Behind the door of a car charger, copper bars carry up to 1,000 V DC. An electrician must not touch them, but should see fuse and bolts.

- Datum: the mounting pan's face, the middle line between the two rows of bars, and the height of the lower pillars.
- Four insulating pillars, 80 mm long with M4 threads, stand 60 mm to either side, at heights 0 and 192 mm.
- Bars: up to 43 mm to either side, from -40 to 279 mm. Cable lugs hang below them, and a relay's live terminals reach 314 mm.
- The highest terminals start 60 mm off the pan; their bolt heads end at 71 mm, and small fuse holders beside them at 75 mm. The lower bars lie 40 mm off the pan.
- Another guard begins 74 mm to the left. On the right, the door lock's screw comes to 68.6 mm, at height 75 mm and 80 mm off the pan. Its head is 7.6 mm across; behind it a 14 mm washer comes to 70.8 mm and the turning cam to 71.8 mm. Nearer the pan, a wiring duct 30 mm high begins at 70.5 mm.
- Load: a hand's touch. Self-extinguishing material is required.
- 2,000 a year.

The guard has to be clear, insulating and slow to burn, so I take 2 mm polycarbonate of grade V0. A steel-rule die cuts the blank, which is then folded warm over a former.

The face is 138 x 434 mm. It covers bars, lugs and relay terminals, and leaves 5 mm to the guard on the left. It lies on the pillars, 9 mm above the highest bolt head and 5 mm above the fuse holders.

Four skirts keep a 12 mm finger from reaching under the guard. Those at the sides are 70 mm deep and end 10 mm off the pan; those at top and bottom are 74 mm deep and end 6 mm off it, as their cable slots open into the gap below. Skirts of 20 mm would screen only the highest terminals: 60 mm would stay open under them, with the lower bars 40 mm off the pan and only 26 mm in from the sides. At the corners they leave gaps of under 3 mm.

Two 50 mm² cables cross the top skirt and two the bottom one, 33 mm to either side of the middle. They are about 11.6 mm thick, so each has a slot 11.8 mm wide and 54 mm high. The slots are open at the skirt's edge, so the guard comes off without undoing a cable. Above a gap of 10 mm, the foot of a slot would let a round of (5.9² + 10²) / 10 = 13.5 mm through; above 6 mm it is (5.9² + 6²) / 6 = 11.8 mm, no more than the slot itself.

I ask the wiring's designer for three things: to strip the charging cable 20 mm lower, so that its cores run straight through their slots; to lead the thin wires under the skirts, flat on the pan; and to set the bundle that runs along the bottom skirt, with its tie, 15 mm lower.

The right skirt stands 69 mm from the middle, 1.8 mm clear of the lock's washer and 1.5 mm clear of the duct. The lock's screw would still touch it, so a notch 10 mm deep and 11 mm high runs down the whole skirt and lets the guard slide past the 7.6 mm head. A notch 44 mm high would let a finger in. The notch too opens into the gap below, but there the duct stands in front of it, up to 30 mm off the pan.

The widest opening is thus a cable slot of 11.8 mm, and a 12 mm finger stays out. But the skirts bend a little under a push, so the guard is still to be tested with a test finger. They also leave the air little way past the fuse and the bars, so the heat under the guard is still to be measured at full current.

The holes are 5.5 mm for M4 screws, so the sheet can grow in heat.

The part in build123d (millimetres):

```python
"""DC guard. A hood over the DC bars; its four skirts keep a finger from reaching under it.

The origin is the middle of the face's underside, 80 mm off the pan and 117 mm above the lower pillars; y points up, z to the door.
"""

import math
from build123d import *

CLEAR = {3: 3.4, 4: 4.5, 5: 5.5, 6: 6.6, 8: 8.4}  # clearance holes, ISO 273
CAB_H = 650
MID = CAB_H / 2
LOCK_Z = MID
GLAND_X = 130
GUARD_T = 2
DC_SKIRT, END_SKIRT = 70, 74  # at the sides, and at top and bottom; they end 10 and 6 off the pan
DC_GUARD = (138, 434)
DC_GUARD_Z = 367
LOCK_NOTCH = (10, 11)  # like the slots, too narrow for a 12 mm finger
CABLE_SLOT, CABLE_PITCH = (11.8, 54), 66  # for two thick cables above and two below
DC_PILLARS = [(GLAND_X + x, z) for x in (-60, 60) for z in (250, 442)]
RIGHT = (1, 0, 0)
REAR = (0, 1, 0)
UP = (0, 0, 1)
CUT = Mode.SUBTRACT


def across(axis, at=0):
    """The sketch plane square to an axis. Its coordinates are y, z for X; x, z for Y; x, y for Z."""
    return {"X": Plane.YZ.offset(at), "Y": Plane.XZ.offset(-at), "Z": Plane.XY.offset(at)}[axis]


def outline(corners):
    """A face with straight sides through corners (u, v) or (u, v, radius)."""
    ends, edges = [], []
    for k, corner in enumerate(corners):
        here, radius = Vector(*corner[:2]), corner[2] if len(corner) > 2 else 0
        back, ahead = ((Vector(*corners[i % len(corners)][:2]) - here).normalized() for i in (k - 1, k + 1))
        half = math.radians(back.get_angle(ahead)) / 2
        ends.append([here + way * (radius / math.tan(half)) for way in (back, ahead)])
        if radius:
            crown = here + (back + ahead).normalized() * (radius / math.sin(half) - radius)
            edges.append(Edge.make_three_point_arc(ends[-1][0], crown, ends[-1][1]))
    edges += [Edge.make_line(a[1], b[0]) for a, b in zip(ends, ends[1:] + ends[:1]) if (a[1] - b[0]).length > 1e-6]
    face = Face(Wire(edges))
    return face if face.normal_at().Z > 0 else -face


def folded(path, t, radius=None):
    """The section of a sheet that lies to the left of path and is bent at each corner."""
    radius, near, far = radius or t, [], []
    points = [Vector(*p) for p in path]
    ways = [(b - a).normalized() for a, b in zip(points, points[1:])]
    for point, a, b in zip(points, ways[:1] + ways, ways + ways[-1:]):
        other = point + Vector(-a.Y - b.Y, a.X + b.X) * (t / (1 + a.dot(b)))
        turn = a.cross(b).Z
        radii = (0, 0) if abs(turn) < 1e-9 else (radius + t, radius) if turn > 0 else (radius, radius + t)
        near.append((point.X, point.Y, radii[0]))
        far.append((other.X, other.Y, radii[1]))
    return outline(near + far[::-1])


def oblong(w, h, radius=0, at=(0, 0)):
    return outline([(at[0] + u * w / 2, at[1] + v * h / 2, radius) for u, v in ((-1, -1), (1, -1), (1, 1), (-1, 1))])


def about(size, middle=0):
    return middle - size / 2, middle + size / 2


def prism(sketch, axis, span, mode=Mode.ADD, taper=0):
    """Extrudes a sketch along an axis, from span[0] to span[1]."""
    way = Vector({"X": RIGHT, "Y": REAR, "Z": UP}[axis]) * math.copysign(1, span[1] - span[0])
    faces = [across(axis, span[0]) * face for face in sketch.faces()]
    faces, length = [f if f.normal_at().dot(way) > 0 else -f for f in faces], abs(span[1] - span[0])
    if taper:  # drafted upright, so that its sides stay planes and cones
        seat = Plane(faces[0]).location
        drafted = Solid.extrude_taper(seat.inverse() * faces[0], (0, 0, length), taper)
        add(seat * (drafted if drafted.center().Z > 0 else drafted.mirror(Plane.XY)), mode=mode)
    else:
        extrude(faces, amount=length, dir=way, mode=mode)


def rods(axis, spots, d, span, mode=Mode.ADD, end_d=None):
    """Cylinders along an axis; with end_d, cones that have that diameter at span[1]."""
    with Locations(*[across(axis, sum(span) / 2).location * Pos(*spot) for spot in spots]):
        if end_d is None:
            Cylinder(d / 2, abs(span[1] - span[0]), mode=mode)
        else:
            low, high = (d, end_d) if (span[1] > span[0]) != (axis == "Y") else (end_d, d)
            Cone(low / 2, high / 2, abs(span[1] - span[0]), mode=mode)


def holes(axis, spots, d, span, end_d=None):
    rods(axis, spots, d, span, CUT, end_d)


(w, h), corner = DC_GUARD, 4 * GUARD_T
with BuildPart() as guard:
    for axis, half, length, skirt in (("Y", w / 2, h, DC_SKIRT), ("X", h / 2, w, END_SKIRT)):
        prism(folded([(half, -skirt), (half, GUARD_T), (-half, GUARD_T), (-half, -skirt)], GUARD_T), axis, about(length - corner))
    prism(oblong(2 * LOCK_NOTCH[0], LOCK_NOTCH[1], 3, (w / 2, LOCK_Z - DC_GUARD_Z)), "Z", (-DC_SKIRT, GUARD_T), CUT)
    for x in about(CABLE_PITCH):  # through the top and bottom skirts, open at their edges
        prism(oblong(CABLE_SLOT[0], 2 * CABLE_SLOT[1], 5, (x, -END_SKIRT)), "Y", about(h), CUT)
    holes("Z", [(x - GLAND_X, z - DC_GUARD_Z) for x, z in DC_PILLARS], CLEAR[5], (0, GUARD_T))

result = guard.part
```
